Two upright 16 mm h6 rods guide a lifting table from inside a sheet-steel column. Each is held at top and bottom, which makes four holders a machine and 160 a year.

Take the rod's axis as datum. The column's side wall is 52.8 mm outward and its front wall 35.8 mm forward, both 1.2 mm steel. The table's arms pass through two upright slots in the front wall, 11.5 mm wide and centred 22 mm to each side of the axis, which end at mid-thickness of the upper holder. The two holders of a rod stand 402 mm apart, centre to centre. A rod must slide in from above after the column is coated, then be locked from the rear.

In normal use the sideways load is below 150 N. If an end switch fails, though, the lift drives the table's guide against a rubber ring lying on the holder, with 750 N along the rod.

The failed end switch decides this part, not the daily load. I use a flat lug of 8 mm S235, laser-cut and welded along two edges, to the side wall and the front wall, so that the thin sheets support each other at their corner. Under the upper lug the front weld skips the 11.5 mm of the outer slot.

Taken as a cantilever from the side wall alone, it sees 750 x 52.8 = 39.6 N m. Its 56.8 x 8 mm section has 606 mm³, so the stress is 65 MPa.

The bore is 16.05 mm and is reamed after welding, in line with its fellow, because welding heat would pull two finished bores out of line. Bore and set screw thread are plugged while the column is coated: 0.06 mm of paint a side would close the bore to 15.93 mm, and the rod would not go in. A 0.5 mm lead-in on both faces guides the rod in. An M4 thread from the rear edge takes a set screw that locks it. Both faces are alike, so one part serves top and bottom, left and right.

The part in build123d (millimetres):

```python
"""Rod lug. About the rod; x toward the column's side, which it is welded to."""

from build123d import *

HIGH = (Align.CENTER, Align.CENTER, Align.MAX)
SIDES = (1, -1)  # upper face, then lower
Y = Vector(0, 1, 0)
Z = Vector(0, 0, 1)
LEAD_IN = 0.5


def seat(x, y, z, way=Z):
    """The place of a screw or a hole: its z points out of the work."""
    return Plane((x, y, z), z_dir=way).location


COLUMN_X = 216
FRONT_Y = 18
COLUMN_T = 1.2
INNER_X = COLUMN_X - COLUMN_T
SLOT_X = (140, 184)
POST_ROD_X, POST_ROD_Y = sum(SLOT_X) / 2, 55  # upright rods that guide the table
LUG_T, LUG_REAR = 8, 76
ROD_D = 16


def plate(plane, points, thickness, radius=0):
    """A flat of sheet or plate, from its outline."""
    with BuildSketch(plane) as outline:
        Polygon(*points, align=None)
        if radius:
            fillet(outline.vertices(), radius)
    extrude(outline.sketch, amount=thickness, dir=plane.z_dir)


def box_points(x0, x1, y0, y1):
    return [(x0, y0), (x1, y0), (x1, y1), (x0, y1)]


def holes(places, d, depth):
    with Locations(*places):
        Cylinder(d / 2, depth, align=HIGH, mode=Mode.SUBTRACT)


def lead_in(places, d):
    with Locations(*places):
        Cone(d / 2, d / 2 + LEAD_IN, LEAD_IN, align=HIGH, mode=Mode.SUBTRACT)


def bored(places, d, depth):
    holes(places, d, depth)
    lead_in(places, d)


front, rear = FRONT_Y + COLUMN_T - POST_ROD_Y, LUG_REAR - POST_ROD_Y
with BuildPart() as lug:
    plate(Plane.XY.offset(-LUG_T / 2), box_points(-15, INNER_X - POST_ROD_X, front, rear), LUG_T)
    bored([seat(0, 0, s * LUG_T / 2, s * Z) for s in SIDES], ROD_D + 0.05, LUG_T)
    holes([seat(0, rear, 0, Y)], 4, rear)

result = lug.part
```
